- Three of these gears carry torque from a motor's sun gear to a carrier, inside a fixed ring gear. 9,000 are needed a year.
- Tooth system: module 0.5, pressure angle 20°. The steel sun has 18 teeth, the ring 66; the gear's axis lies 10.5 mm from the sun's.
- It turns on a fixed steel pin of 4 mm that stands 8 mm out of the carrier's face.
- Measured from that face, the ring's teeth run from 0.4 to 8.2 mm, the sun's from 0.7 to 8.2, and a plate closes the space at 8.4. The ring's tooth spaces end blind at 0.4 mm, at a shoulder that the gear's teeth can't pass.
- At a motor stall each of the two tooth contacts carries 28 N, in either direction, and the pin 56 N.
- It makes short moves, greased, indoors.

Sun and ring leave room for (66 − 18) / 2 = 24 teeth. Moulded acetal suits small greased gears and runs on a plain steel pin without a bush.

The gear is 7.5 mm wide, which leaves 0.5 mm of float between the ring's shoulder and the plate. Against the shoulder, only 7.2 mm of it meets the sun, so root stress at a stall is 28 / (7.2 × 0.5 × 0.34) = 23 MPa, well under half of acetal's yield strength. Against the plate, the pin fills only 7.1 mm of the bore and presses it with 56 / (4 × 7.1) = 2.0 MPa.

The 4.2 mm bore has 0.2 mm of play, so each planet can settle between sun and ring. The teeth are thinned by 0.06 mm for backlash. Teeth and bore have no draft and are formed in the same mould half, so that they run true to each other.

The model, in CadQuery:

```python
"""Planet gear."""

from math import acos, cos, degrees, pi, radians, sin, tan
import cadquery as cq

MODULE = 0.5
PRESSURE_ANGLE = 20
BACKLASH = 0.06
PLANET_TEETH = 24
PLANET_W = 7.5
PLANET_BORE = 4.2


def polar(r, angle):
    return r * cos(radians(angle)), r * sin(radians(angle))


def gear_outline(teeth, addendum=1, dedendum=1.25, backlash=BACKLASH):
    """Involute teeth, the first on +x."""
    pitch_r, alpha = MODULE * teeth / 2, radians(PRESSURE_ANGLE)
    base_r, tip_r, root_r = pitch_r * cos(alpha), pitch_r + addendum * MODULE, pitch_r - dedendum * MODULE

    def flank(r, middle, side):
        roll = acos(min(base_r / r, 1))
        half = (pi * MODULE / 2 - backlash) / (2 * pitch_r) + tan(alpha) - alpha - tan(roll) + roll
        return polar(r, middle + side * degrees(half))

    outline = cq.Workplane("XY").moveTo(*flank(root_r, 0, -1))
    for k in range(teeth):
        middle = 360 * k / teeth
        outline = (
            outline.threePointArc(flank(pitch_r, middle, -1), flank(tip_r, middle, -1))
            .lineTo(*flank(tip_r, middle, 1))
            .threePointArc(flank(pitch_r, middle, 1), flank(root_r, middle, 1))
        )
        if k < teeth - 1:
            outline = outline.lineTo(*flank(root_r, middle + 360 / teeth, -1))
    return outline.close()


result = (
    gear_outline(PLANET_TEETH)
    .extrude(PLANET_W)
    .cut(cq.Workplane("XY").circle(PLANET_BORE / 2).extrude(PLANET_W))
)
```
